- Hangs a drone's 7 kg generator set below its body.
- Datum: crank axis at the body's underside; x across, y rearward, depth downward.
- Body nuts, M4: (±62, -128) and (±78, 82).
- Four rubber mounts with M6 studs stand on the part at (±68, ±36). The engine's 60 mm neck passes down between them and moves with the rubber.
- Rectifier, 36 mm high over its studs, stands on the part: M4 screws at (-4, -77) and (56, -77). Its thick leads bend over above it.
- Radar on the front: M4 screws at x = ±18, depth 36. Hose manifold on the rear: M4 at x = ±39, depth 51.
- Keep clear: a fuel elbow at (0, -126), 16 mm reach, in the middle of a 34 mm drain for leaked petrol; screw heads at (-62, 76) and (-26, 76).
- Leads, in grommets for 14 mm holes: the throttle servo's through the floor at (-36, -88), the radar's through the front at x = -46, depth 28.
- Load: 3 g landings; engine vibration.
- 150 a year.

All neighbours meet flat faces, so one bent sheet does the job: a floor, two walls and two outward flanges. I choose 3.04 mm 5052-H32, which bends at an inside radius of one thickness. The sheet is 184 mm wide.

- **Depth:** the floor's top is 66.7 mm below the body, which leaves 30.7 mm above the rectifier's studs for its leads.
- **Window:** 72 mm, so the 60 mm neck has 6 mm all round to move.
- **Strength:** 7 kg at 3 g is 206 N. Beside the window, where 112 mm of floor is left, the bending moment is about 4.4 N m, so 26 MPa.
- **Clearances:** a 36 mm notch in the front flange passes the fuel elbow, and 7 mm holes take the screw heads. The notch doesn't clear the drain: it ends 10 mm in front of the wall, and the drain reaches 9 mm further back, over the bend. Leaked petrol could run in there to the live rectifier, so a 4 mm bead of fuel-proof sealant, 60 mm long and centred on the notch, closes the gap between bend and body, and the petrol leaves through the notch. A thin smear on the flange, from each end of the bead to the front edge, stops petrol from creeping round. Both are laid just before the cradle is screwed to the body, renewed whenever it comes off, and cured before the tank is filled.
- **Access:** four 26 mm holes in the rear wall let in air and a key for the radar's screws. These screws go in before manifold, rectifier and engine, which block the key; the manifold also covers most of the two inner holes.

Floor and front wall each have a 14 mm lead hole, and the walls some smaller ones. The flanges are bent first, then the walls.

The part in build123d (millimetres):

```python
"""Cradle. z points up; the crank axis is at x = 0, y = -62, and the body's underside at z = 399.72."""

from build123d import *

PANEL_T = 1.21
PLATE_T = 2.28
CRADLE_T = 3.04
CLEAR = {3: 3.4, 4: 4.5, 5: 5.5, 6: 6.6}
ARM_Z = 426
GAP = 48
FLOOR = ARM_Z - GAP / 2
BELLY = FLOOR - PLATE_T
CLINCH = {3: (4.2, 6.3, 1.5), 4: (5.4, 7.9, 2)}  # hole, body, height
MODULES = {  # inside the body: place, size
    "Flight controller": ((26, 4), (72, 50, 18)), "Receiver": ((-130, -40), (46, 30, 14)),
    "Engine controller": ((128, 6), (50, 80, 22)), "Ignition module": ((-122, 58), (40, 60, 20)), "Main switch": ((-44, 14), (52, 32, 14))}
GROMMETS = {"Grommet": (16, 12, PANEL_T), "Loom grommet": (30, 25, PLATE_T), "Power grommet": (15, 11, PLATE_T), "Lead grommet": (12, 7, PLATE_T), "Cradle grommet": (14, 8, CRADLE_T)}  # hole, bore, panel
FUEL_OUTLET = (0, -188)
CRADLE_W, CRADLE_Y, CRADLE_Z, CRADLE_FLANGE, CRADLE_WINDOW_D = 184, (-170, 0), 330, 30, 72
CRADLE_SCREWS = [(s * x, y) for s in (-1, 1) for x, y in ((62, CRADLE_Y[0] - 20), (78, CRADLE_Y[1] + 20))]
RADAR_WAY = (-46, 372)
CRADLE_FRONT_HOLES = [(*RADAR_WAY, GROMMETS["Cradle grommet"][0]), (-82, 378, 4.5), (-82, 354, 4.5), *((78, z, 4.5) for z in (350, 359, 368, 377)),
                      *((x, 385, 3.5) for x in (-66, -59, 52, 59, 66))]
CRADLE_NOTCH_W, CRADLE_NOTCH_Y = 36, -180  # for the fuel outlet; sealant on the bend behind it keeps leaked petrol out
CRANK_Y = -62
BUFFERS = [(x, CRANK_Y + y) for x in (-68, 68) for y in (-36, 36)]
RECTIFIER_AT = (26, -139)
RECTIFIER_PITCH = 60
MANIFOLD_Z = 345
MANIFOLD_SCREW_X = 39
RADAR_SCREWS = [(-18, 364), (18, 364)]
CUT = Mode.SUBTRACT
ON_END = (Align.CENTER, Align.CENTER, Align.MIN)
UP = (0, 0, 1)
DOWN = (0, 0, -1)
LEFT = (0, 1, 0)
RIGHT = (0, -1, 0)


def rod(d, at, way, length, mode=Mode.ADD, end_d=None):
    """A cylinder, or a cone that ends in end_d, from a point along a direction."""
    with Locations(Plane(at, z_dir=way)):
        if end_d is None:
            Cylinder(d / 2, length, align=ON_END, mode=mode)
        else:
            Cone(d / 2, end_d / 2, length, align=ON_END, mode=mode)


def outline(corners, plane=Plane.XY):
    """A closed polygon; a third number rounds that corner."""
    with BuildSketch(plane) as sketch:
        Polygon(*[c[:2] for c in corners], align=None)
        for x, y, r in (c for c in corners if len(c) > 2 and c[2]):
            fillet(sketch.vertices().sort_by_distance((x, y, 0))[0], r)
    return sketch.sketch


def strip(line, t, plane):
    """Section of bent sheet along its middle line; the inside radius is one thickness."""
    points = [Vector(*p) for p in line]
    ways = [(b - a).normalized() for a, b in zip(points, points[1:])]
    sides = {1: [], -1: []}
    for k, point in enumerate(points):
        before, after = ways[max(k - 1, 0)], ways[min(k, len(ways) - 1)]
        mitre = Vector(-(before.Y + after.Y), before.X + after.X) / (1 + before.dot(after)) * t / 2
        turn = before.cross(after).Z
        for side, corners in sides.items():
            corner = point + mitre * side
            corners.append((corner.X, corner.Y, 0 if abs(turn) < 1e-9 else t if turn * side > 0 else 2 * t))
    return outline(sides[1] + sides[-1][::-1], plane)


def hole(at, along, d, depth, **more):
    """A hole's data for drill(); flat, ream and bore would only be notes on its finish."""
    return dict(at=tuple(at), along=tuple(along), d=d, depth=depth, **more)


def drill(holes):
    for h in holes:
        rod(h["d"], h["at"], h["along"], h["depth"], CUT)
        if "tap" in h:
            rod(h["tap"], h["at"], h["along"], h["tap_depth"], CUT)


def module_screws(name):
    (x, y), (w, l, _) = MODULES[name]
    return [(x + s * (w / 2 - 8) * (w > l), y + s * (l / 2 - 8) * (l > w)) for s in (-1, 1)]


CLINCH_HOLE = CLINCH[4][0]


def cradle_line():
    t = CRADLE_T / 2
    front, rear = CRADLE_Y
    return [(front - CRADLE_FLANGE, BELLY - t), (front + t, BELLY - t), (front + t, CRADLE_Z + t), (rear - t, CRADLE_Z + t), (rear - t, BELLY - t), (rear + CRADLE_FLANGE, BELLY - t)]


RECTIFIER_SCREWS = [(RECTIFIER_AT[0] + s * RECTIFIER_PITCH / 2, RECTIFIER_AT[1]) for s in (-1, 1)]
CRADLE_WAY = (-36, -150, GROMMETS["Cradle grommet"][0])  # for the servo's lead

with BuildPart() as cradle:
    extrude(strip(cradle_line(), CRADLE_T, Plane.YZ), CRADLE_W / 2, both=True)
    drill(hole((x, y, BELLY), DOWN, CLEAR[4], CRADLE_T) for x, y in CRADLE_SCREWS)
    drill(hole((x, y, BELLY), DOWN, 7, CRADLE_T) for x, y in module_screws("Main switch"))  # room for their heads
    with BuildSketch(Plane.XY.offset(BELLY)):
        with Locations((FUEL_OUTLET[0], CRADLE_NOTCH_Y - CRADLE_FLANGE / 2)):
            RectangleRounded(CRADLE_NOTCH_W, CRADLE_FLANGE, 6)
    extrude(amount=-CRADLE_T, mode=CUT)
    floor = [(0, CRANK_Y, CRADLE_WINDOW_D), CRADLE_WAY, *((*p, CLEAR[6]) for p in BUFFERS), *((*p, CLEAR[4]) for p in RECTIFIER_SCREWS)]
    drill(hole((x, y, CRADLE_Z), UP, d, CRADLE_T) for x, y, d in floor)
    drill(hole((x, CRADLE_Y[0], z), LEFT, d, CRADLE_T) for x, z, d in CRADLE_FRONT_HOLES + [(*p, CLEAR[4]) for p in RADAR_SCREWS])
    drill(hole((s * x, CRADLE_Y[1], RADAR_SCREWS[0][1]), RIGHT, 26, CRADLE_T) for s in (1, -1) for x in (RADAR_SCREWS[1][0], 60))  # air and key
    drill(hole((s * MANIFOLD_SCREW_X, CRADLE_Y[1], MANIFOLD_Z + 4), RIGHT, CLINCH_HOLE, CRADLE_T) for s in (1, -1))

result = cradle.part
```
